An infrared sensor hangs over a glass jar on an arm, and the arm's clamp rides on an upright. That upright is your part.

From its foot, z = 0: the lowest 30 mm stand in a holder with a 9.05 mm bore and are pinched by set screws. The clamp has a 9.1 mm bore, is 12 mm high and works with its middle at z = 352.5; it must also slide up by at least 60 mm. Clamp, arm and sensor weigh about 2 N. When the operator slackens the clamp to swing the sensor aside, it must not sink. For this the clamp has a spring ball, 2.5 mm across, pressing inward with 8.5 N or more, 2 mm above its middle.

Allow for a 20 N knock at the top. It stands on a lab bench where ethanol is wiped about. 30 a year.

A plain 9 mm bar of 304 fits both bores as it is drawn, so it is sawn to length and needs little turning. It resists ethanol and needs no coating that the clamp would scratch.

At the holder's mouth a 20 N knock gives 20 x 405 / 71.6 = 113 MPa, well under the steel's yield. The top moves about 7 mm and springs back.

The length is 435 mm, which lets the clamp rise 76 mm from its working place.

A groove runs round the bar at z = 354.5, level with the ball. It is 2 mm wide and 0.5 mm deep with 45° sides, so the ball rests on both flanks and holds about 8.5 N against the 2 N that hangs there. Being a full ring, it lets the clamp swing to any side at the same height. Stress there is only about 32 MPa in a knock.

Both ends have 0.8 mm chamfers, to enter the bores.

The part in FreeCAD (millimetres):

```python
"""Stand post."""

import FreeCAD as App
import Part
from FreeCAD import Vector

STAND_AT = (133, 138.5, 384.5)
STAND_D, STAND_Z = 9, 32
STAND_L = 435
DETENT_Z = 2
DETENT_W = 2
DETENT_DEPTH = 0.5
POST_GROOVE_Z = STAND_AT[2] + DETENT_Z - STAND_Z


def half_section(*corners):
    """The (r, z) section of a turned piece."""
    points = [Vector(r, 0, z) for r, z in corners]
    return Part.Face(Part.makePolygon(points + points[:1]))


def bar(d, z0, z1, edge=0):
    """A round length along z, with both edges broken."""
    p = Part.makeCylinder(d / 2, z1 - z0, Vector(0, 0, z0))
    if edge:
        p = p.makeChamfer(edge, [e for e in p.Edges if isinstance(e.Curve, Part.Circle)])
    return p


# The clamp's ball plunger runs in its groove, so that the slack clamp swings without sinking
r, z, half = STAND_D / 2, POST_GROOVE_Z, DETENT_W / 2
groove = half_section((r, z - half), (r, z + half), (r - DETENT_DEPTH, z + half - DETENT_DEPTH),
                      (r - DETENT_DEPTH, z - half + DETENT_DEPTH))
groove = groove.revolve(Vector(0, 0, 0), Vector(0, 0, 1), 360)

result = bar(STAND_D, 0, STAND_L, 0.8).cut(groove)
Part.show(result)
```
